Between a bait tank's top and the hatch frame screwed onto it, slopping sea water must not creep out. Design the seal for that joint.

The tank's top is a moulded plastic face, not machined, with a 366 x 292 mm opening, corners R42. The frame stands on eight feet, 8 mm in diameter, at (±201, ±85) and (±72, ±162) from the opening's centre. They hold its sealing faces 2 mm above the tank. Those faces are a continuous rib, 4 to 6.5 mm outside the opening's edge, and a 12 mm ring round each foot. The frame's outer wall reaches down to the tank and leaves 434 x 360 mm inside it, corners R61.

An M4 screw runs through each foot. Expect sun, salt and years without attention. We build 5,000 tanks a year.

The gap is fixed at 2 mm by the frame's feet, so the seal's thickness decides its squeeze. I take 3 mm closed-cell EPDM sponge: it is pressed to two thirds, follows an uneven moulded face, and stands salt and weather. Solid rubber of that thickness would resist the screws far more and could bow the frame between them.

It is one flat ring, cut on a steel-rule die. The inside follows the tank's opening. The outside is 430 x 356 mm, which leaves 2 mm to the frame's wall all round for the sponge to spread.

Eight 8 mm holes fit over the feet, so the ring locates itself before the screws go in, and the feet stand on the tank and not on sponge. The narrowest strip beside a hole is 10 mm, wide enough to cut and handle without tearing.

CAD program (FreeCAD, mm):

```python
"""Bedding."""

import FreeCAD as App
import Part
from FreeCAD import Vector

HATCH_PLAN, SEAL_PLAN = (440, 366, 64), (366, 292, 42)
SCREWS = [(i * x, j * y) for x, y in ((201, 85), (72, 162)) for i in (-1, 1) for j in (-1, 1)]
SCREW_FOOT = 8
BEDDING_T = 3
BEDDING_IN = 5


def slab(plan, z0, z1, grow=0):
    """A pad of a plan (length, width, corner radius), grown all round."""
    length, width, radius = plan
    length, width = length + 2 * grow, width + 2 * grow
    box = Part.makeBox(length, width, z1 - z0, Vector(-length / 2, -width / 2, z0))
    uprights = [e for e in box.Edges if e.BoundBox.ZLength > (z1 - z0) / 2]
    return box.makeFillet(radius + grow, uprights)


holes = [Part.makeCylinder(SCREW_FOOT / 2, BEDDING_T, Vector(x, y, 0)) for x, y in SCREWS]
result = (
    slab(HATCH_PLAN, 0, BEDDING_T, grow=-BEDDING_IN)
    .cut(slab(SEAL_PLAN, 0, BEDDING_T))
    .cut(holes)
)
Part.show(result)
```
